All supply lines of a robot arm plug in at one plate on the rear of its cast base. Design that plate. Coordinates are from its centre; seen from outside, x points left and y down.

- Base: milled pad 440 x 160 mm with 12 mm corners, round an opening of 390 x 110 mm. Eight M6 threads at x = ±68 and ±205, y = ±68. A rubber gasket lies between.
- Power socket at (-100, 0): body 83 x 47 mm, four M4 screws at ±52 and ±17.5 from its centre.
- Signal, tool and air sockets at (30, 0), (90, 0), (150, 0), and an oil drain coupling at (120, -36), all with M20 x 1.5 threads and 27 mm hexagons.
- Earth stud M6 at (-175, 20).

Plugs are pulled by hand, often one-handed, in oil mist. Sockets must change from outside, with nobody holding a nut behind the plate. We need 1,500 a year.

With no nuts behind, every fitting has to screw into the plate itself. That sets the thickness: 5 mm gives an M20 x 1.5 thread a little over three turns, an M6 five and an M4 seven. Thinner sheet would need weld nuts.

I use S355 sheet, laser cut to 440 x 160 mm with 12 mm corners to match the pad. The laser also cuts the eight 6.6 mm screw holes and the power socket's window, 84 x 48 mm, which leaves 0.5 mm round its body. The threads are drilled and tapped in a jig.

The drain coupling stands 47 mm from its nearest neighbours, so a spanner fits round each 27 mm hexagon. All fittings fall inside the base's opening.

Hands meet this plate, and at 440 mm it is too long for tumbling, so its outline is chamfered 0.4 mm on both faces. Then it is painted, with every thread plugged and a spot of 16 mm masked round the earth stud's hole on the inner face. The gasket parts the plate from the base, so this stud is its earth and must seat on bare steel.

The model, in build123d:

```python
"""Connector plate."""

from collections import namedtuple
from math import atan2, pi, radians, sqrt, tan
from build123d import *

X = Vector(1, 0, 0)
Y = Vector(0, 1, 0)
STOCK = 4
LEAD_IN = 0.8
SEAL_SLOPE = tan(radians(30))
EDGE_BREAK = 0.4  # round the plates that a hand meets and that are too long to tumble
GASKET_SET = 1.2
PITCH = {3: 0.5, 4: 0.7, 5: 0.8, 6: 1, 8: 1.25, 10: 1.5, 12: 1.75, 16: 2, 20: 1.5}
CLEARANCE = {3: 3.4, 4: 4.5, 5: 5.5, 6: 6.6, 8: 9, 10: 11, 12: 13.5, 16: 17.5}
Bolts = namedtuple("Bolts", "on spots d length grip")
Cut = namedtuple("Cut", "name kind on spots d depth cored lead", defaults=(0, 0))


def grid(xs, ys):
    return tuple((x, y) for x in xs for y in ys)


def seat(at, out, along=None):
    """The plane of a face that looks toward out."""
    return Plane(origin=at, z_dir=out, x_dir=along or (Y if abs(out.X) > 0.9 else X))


def corners(*points):
    """The circles of a polygon whose corners (x, y, r) are rounded."""
    spots = [Vector(p[0], p[1]) for p in points]
    if sum(a.cross(b).Z for a, b in zip(spots, spots[1:] + spots[:1])) < 0:
        return corners(*points[::-1])
    circles = []
    for k, point in enumerate(points):
        back, on = (spots[k - 1] - spots[k]).normalized(), (spots[(k + 1) % len(spots)] - spots[k]).normalized()
        r, turn = point[2] if len(point) > 2 else 0, on.cross(back).Z
        centre = spots[k] + (back + on) * (r / abs(turn)) if r else spots[k]
        circles.append((centre.X, centre.Y, r if turn > 0 else -r))
    return circles


def oblong(x0, x1, y0, y1, r=0):
    return corners((x0, y0, r), (x1, y0, r), (x1, y1, r), (x0, y1, r))


def belt(circles, inset=0):
    """The closed wire of an outline, moved inward by inset."""
    if len(circles) == 1:
        return Wire.make_circle(circles[0][2] - inset, Plane(origin=circles[0][:2]))
    normals, bends, edges = [], [], []
    for a, b in zip(circles, [*circles[1:], circles[0]]):
        way = Vector(b[0] - a[0], b[1] - a[1])
        lean = (a[2] - b[2]) / way.length
        normals.append((way * lean + Vector(way.Y, -way.X) * (sqrt(1 - lean**2) if abs(lean) < 1 - 1e-9 else 0)).normalized())
    for k, (x, y, r) in enumerate(circles):
        first, last, centre, radius = normals[k - 1], normals[k], Vector(x, y), r - inset
        if inset and (radius <= 0 <= r or r < 0 <= radius):
            least = (r > 0) - (r < 0)
            centre, radius = centre + (first + last) * ((radius - least) / (1 + first.dot(last))), least
        sweep = atan2(first.cross(last).Z, first.dot(last)) % (2 * pi if r >= 0 else -2 * pi)
        bends.append([centre + n * radius for n in (first, first.rotate(Axis.Z, sweep * 90 / pi), last)])
    for bend, following in zip(bends, [*bends[1:], bends[0]]):
        if (bend[2] - bend[0]).length > 1e-5:
            edges.append(Edge.make_three_point_arc(*bend))
        if (following[0] - bend[2]).length > 1e-5:
            edges.append(Edge.make_line(bend[2], following[0]))
    return Wire(edges)


def prism(circles, z0, z1, on=Plane.XY, inset=0):
    return Solid.extrude(on.offset(z0) * Face(belt(circles, inset)), on.z_dir * (z1 - z0))


def turned(profile, on=Plane.XY, angle=360):
    """A solid of revolution from corners (radius, z, rounding)."""
    return on * Solid.revolve(Plane.XZ * Face(belt(corners(*profile))), angle, Axis.Z)


def each(spots, solid, on=Plane.XY):
    return [on.location * Pos(*spot) * solid for spot in spots]


def drilled_depth(cut):
    """How far the drill's full diameter goes before a tap or reamer."""
    return cut.depth + {"tap": 3 * PITCH.get(cut.d, 0), "ream": 2}.get(cut.kind, 0)


def drill_size(cut):
    return round(cut.d - {"tap": PITCH.get(cut.d, 0), "ream": 0.2}.get(cut.kind, 0) + 0.001, 1)


def lead_in(cut):
    """Length and slope of a seat's chamfer."""
    return (cut.lead, SEAL_SLOPE) if cut.lead else (LEAD_IN, 1)


def removed(cut):
    """The metal that a machined feature takes away."""
    r, top, floor = cut.d / 2, STOCK + 2, -cut.depth
    if cut.kind == "face":
        return [prism(cut.spots, 0, top, cut.on, -2)]
    if cut.kind == "rebate":
        (x0, shoulder), (x1, edge) = cut.spots
        return [prism(oblong(x0 - 1, x1 + 1, shoulder, edge + 1), 0, top, cut.on)]
    if cut.kind == "slot":
        return [prism([(*spot, r) for spot in cut.spots], floor, 0.5, cut.on)]
    if cut.kind == "seat":
        length, slope = lead_in(cut)
        profile = [(0, floor), (r, floor), (r, -length), (r + (length + 0.2) * slope, 0.2), (0, 0.2)]
    elif cut.kind in ("bore", "spot"):
        profile = [(0, floor), (r, floor), (r, top), (0, top)]
    else:
        core, deep = drill_size(cut) / 2, -drilled_depth(cut)
        step = [(core, floor), (r, floor)] if core < r else []
        profile = [(0, deep - core * tan(radians(20))), (core, deep), *step, (r, 0.5), (0, 0.5)]
    return each(cut.spots, turned(profile), cut.on)


def machined(solid, cuts):
    for kinds in (("face", "rebate"), ("seat", "bore", "spot"), ("drill", "tap", "ream", "slot")):
        if tools := [tool for cut in cuts if cut.kind in kinds for tool in removed(cut)]:
            solid = solid.cut(*tools)
    return solid


BRACKET_THICK = 5
BOX_REAR = -680
PANEL = oblong(-220, 220, -80, 80, 12)
PANEL_BOLTS = Bolts(seat((BOX_REAR - 2, 0, 125), -X), grid([-205, -68, 68, 205], [-68, 68]), 6, 16, BRACKET_THICK + GASKET_SET)


def through_threads(thick, *groups):
    return [Cut("threads", "tap", Plane.XY.offset(thick), spots, d, thick + 2.5 * PITCH[d]) for spots, d in groups]


POWER_AT, EARTH_AT, POWER_SCREWS, PANEL_SOCKETS = (-100, 0), (-175, 20), grid([-52, 52], [-17.5, 17.5]), (*grid([30, 90, 150], [0]), (120, -36))
PANEL_CUTS = through_threads(BRACKET_THICK, (tuple((POWER_AT[0] + x, y) for x, y in POWER_SCREWS), 4), (PANEL_SOCKETS, 20), ((EARTH_AT,), 6))
outline = PANEL
thick = BRACKET_THICK
drilled = [(PANEL_BOLTS.spots, CLEARANCE[6])]
windows = [oblong(POWER_AT[0] - 42, POWER_AT[0] + 42, -24, 24, 4)]
cuts = PANEL_CUTS
broken = True

with BuildPart() as part:
    with BuildSketch():
        add(Face(belt(outline)))
        for spots, d in drilled:
            with Locations(*spots):
                Circle(d / 2, mode=Mode.SUBTRACT)
        for window in windows:
            add(Face(belt(window)), mode=Mode.SUBTRACT)
    extrude(amount=thick)
    if broken:
        chamfer([edge for face in part.faces().filter_by(Plane.XY) for edge in face.outer_wire().edges()], EDGE_BREAK)
    add(machined(part.part, cuts), mode=Mode.REPLACE)

result = part.part
```
